Where the rod leaves our actuator it needs a plain guide. The rod is polished stainless steel, 17.92 mm across, and slides 50 mm at up to 119 mm/s. The load has its own guide, so this one carries only the rod's weight and small misalignments.

The guide goes into an aluminium cap from inside. Measured from the seat's entry, the seat is 22 mm across and 25 mm deep, and ends at a land with an 18.6 mm opening. Between 2 and 4.5 mm a groove widens it to 22.9 mm. A soft end stop, a ring with a 19.5 mm bore, lies against the seat's entry. It can push the guide inward with about 600 N, but is too soft to hold it back, and the rod drags the guide both ways. A seal in front keeps water out, but damp air gets in. Don't count on regular greasing. 800 a year.

Acetal slides dry on polished steel and takes up little water, so the running play stays small in damp air. I turn the bush from rod, outside and bore in one chucking, which keeps them concentric.

It uses the full 25 mm of the seat, because a long guide tilts less for the same play, and so it rests on the land when the end stop pushes it. The outside is 22.08 mm, a light press fit. Pressing it in closes the bore by about 0.1 mm, so I turn that to 18.1 mm and get 18.0 mm in place, which leaves 0.08 mm on the rod.

Plastic under pressure relaxes, and a press fit alone could creep out under the rod's drag. A barb of 22.7 mm therefore snaps into the groove. Its slope faces the way in and its step the way out. The front end tapers over the last 1 mm to find the seat, and the bore's inner mouth is chamfered.

The model, in build123d:

```python
"""Rod bush. As it is turned, before it is pressed in."""

from build123d import *

EDGE = 0.4
BUSH_BORE = 18
BUSH_D, BUSH_PRESS, BUSH_L, BUSH_TAPER = 22, 0.08, 25, 1
BUSH_FREE_BORE = BUSH_BORE + 0.1  # pressing it in closes the bore by so much
BARB_D = 22.7
BARB_Z = 2.1
BARB_L = 2.3


def half_section(*points):
    """Half the section of a round piece, through points (diameter, z)."""
    with BuildSketch(Plane.XZ) as section:
        Polygon(*[(d / 2, z) for d, z in points], align=None)
    return section.sketch


d, bore = BUSH_D + BUSH_PRESS, BUSH_FREE_BORE
with BuildPart() as bush:
    revolve(half_section(
        (bore + 2 * EDGE, 0), (d, 0), (d, BARB_Z), (BARB_D, BARB_Z), (BARB_D, BARB_Z + EDGE), (d, BARB_Z + BARB_L),
        (d, BUSH_L - BUSH_TAPER), (d - 2 * EDGE, BUSH_L), (bore, BUSH_L), (bore, EDGE)))

result = bush.part
```
